A coloured frame goes round the dark visor on the face of a white toy ball. Radii are from the ball's centre; heights are from the same point.

- Ball: 55 mm radius outside, 53.2 mm inside. Its opening follows the visor's outline, 2.5 mm outside it all round.
- Visor: 57.4 mm wide, from 8.8 mm below to 16.3 mm above the centre, measured 39 mm in front of it. From there its sides and those of the ball's opening close in by 1° towards the front. Its own flange reaches 1.4 mm outside its outline and lies behind the frame, at 52.0 mm radius.
- Everything goes in from inside the ball. Parts screwed in behind the visor press the stack outwards.
- Two infrared parts stand inside the ball under the visor, within 9 mm of the middle.
- Small fingers will pick at it. It must not come out forwards, nor feel sharp.
- The colour should last without paint; 100,000 a year.

Moulding the frame as its own piece in teal ABS gives the colour right through, so picking and rubbing cannot wear it off.

The visible band is 2.3 mm wide, which leaves 0.1 mm to the ball's opening. It stands 0.3 mm proud of the ball, and its edges are rounded by 0.3 mm for fingers.

To keep it from being pulled out, a flange reaches 1.4 mm further outwards behind the ball's wall. Its front lies against the ball at 53.2 mm and its back is level with the band's at 52.0 mm, so it is 1.2 mm thick. The visor's flange bears on the back of the band and traps the frame there, and the frame needs no clips, screws or glue.

Below the visor the flange is left out over 19 mm in the middle, where the infrared parts stand. The rest of it still holds the frame. Front and back follow spheres about the ball's centre, so the frame stands equally proud all round.

The part in CadQuery (millimetres):

```python
"""Bezel."""

import math

import cadquery as cq

DRAFT = 1
BALL_R = 55
WALL = 1.8
ROOM_R = BALL_R - WALL
VISOR_TOP, VISOR_FOOT, VISOR_X = 16.3, -8.8, 28.7
VISOR_UPPER, VISOR_LOWER, VISOR_CORNER_R = (27.9, 10), (27.6, -4.2), 5.5
BEZEL_W, BEZEL_PROUD, BEZEL_EDGE_R = 2.4, 0.3, 0.3
FLANGE_W, FLANGE_T = 1.4, 1.2
FACE_BACK, FACE_FRONT = -39, -57
BEZEL_BACK_R = ROOM_R - FLANGE_T
EYE_Z = 3.6


def face_ball(r):
    return cq.Workplane("XY").sphere(r)


def visor_outline(grow, y):
    """The visor's outline at a given y: four arcs with rounded corners, all grown about their own centres."""
    (ux, uz), (lx, lz) = VISOR_UPPER, VISOR_LOWER
    eye = cq.Vector(VISOR_X, EYE_Z)
    upper = cq.Edge.makeThreePointArc(cq.Vector(ux, uz), cq.Vector(0, VISOR_TOP), cq.Vector(-ux, uz))
    lower = cq.Edge.makeThreePointArc(cq.Vector(lx, lz), cq.Vector(0, VISOR_FOOT), cq.Vector(-lx, lz))
    side = cq.Edge.makeThreePointArc(cq.Vector(ux, uz), eye, cq.Vector(lx, lz))
    b, side_r = side.arcCenter(), side.radius()

    # each corner: its end on the upper or lower arc, its middle, its end on the side arc
    corners = []
    for arc in (upper, lower):
        a = arc.arcCenter()
        ra, rb = arc.radius() - VISOR_CORNER_R, side_r - VISOR_CORNER_R
        d = (b - a).Length
        e = (b - a).normalized()
        n = cq.Vector(e.y, -e.x) * math.copysign(1, e.y)
        along = (ra**2 - rb**2 + d**2) / (2 * d)
        centre = a + e * along + n * math.sqrt(ra**2 - along**2)
        u, w = (centre - a).normalized(), (centre - b).normalized()
        points = [centre + k * (VISOR_CORNER_R + grow) for k in (u, (u + w).normalized(), w)]
        corners.append([(p.x, p.y) for p in points])
    (u1, u2, u3), (l1, l2, l3) = corners
    middle = b + (eye - b).normalized() * (side_r + grow)
    s = (middle.x, middle.y)

    def left(p):
        return (-p[0], p[1])

    return (
        cq.Workplane("XZ", origin=(0, y, 0))
        .moveTo(*left(u1))
        .threePointArc((0, VISOR_TOP + grow), u1)
        .threePointArc(u2, u3)
        .threePointArc(s, l3)
        .threePointArc(l2, l1)
        .threePointArc((0, VISOR_FOOT - grow), left(l1))
        .threePointArc(left(l2), left(l3))
        .threePointArc(left(s), left(u3))
        .threePointArc(left(u2), left(u1))
        .close()
        .val()
    )


def visor_prism(grow):
    """The visor's outline drawn from the back of the face to its front; it narrows by the draft."""
    narrowing = (FACE_BACK - FACE_FRONT) * math.tan(math.radians(DRAFT))
    back = visor_outline(grow, FACE_BACK)
    front = visor_outline(grow - narrowing, FACE_FRONT)
    return cq.Workplane(obj=cq.Solid.makeLoft([back, front], True))


def make_bezel():
    bezel = (
        visor_prism(BEZEL_W)
        .intersect(face_ball(BALL_R + BEZEL_PROUD))
        .cut(visor_prism(0.08))
        .faces("%SPHERE")
        .edges()
        .fillet(BEZEL_EDGE_R)
    )
    clear_of_lamps = (
        cq.Workplane("XZ", origin=(0, FACE_BACK, 0))
        .center(0, -10)
        .rect(19, 20)
        .extrude(FACE_BACK - FACE_FRONT)
    )
    flange = (
        visor_prism(BEZEL_W + FLANGE_W)
        .intersect(face_ball(ROOM_R - 0.02))
        .cut(clear_of_lamps)
    )
    return bezel.union(flange).cut(face_ball(BEZEL_BACK_R)).cut(visor_prism(0.08))


result = make_bezel()
```
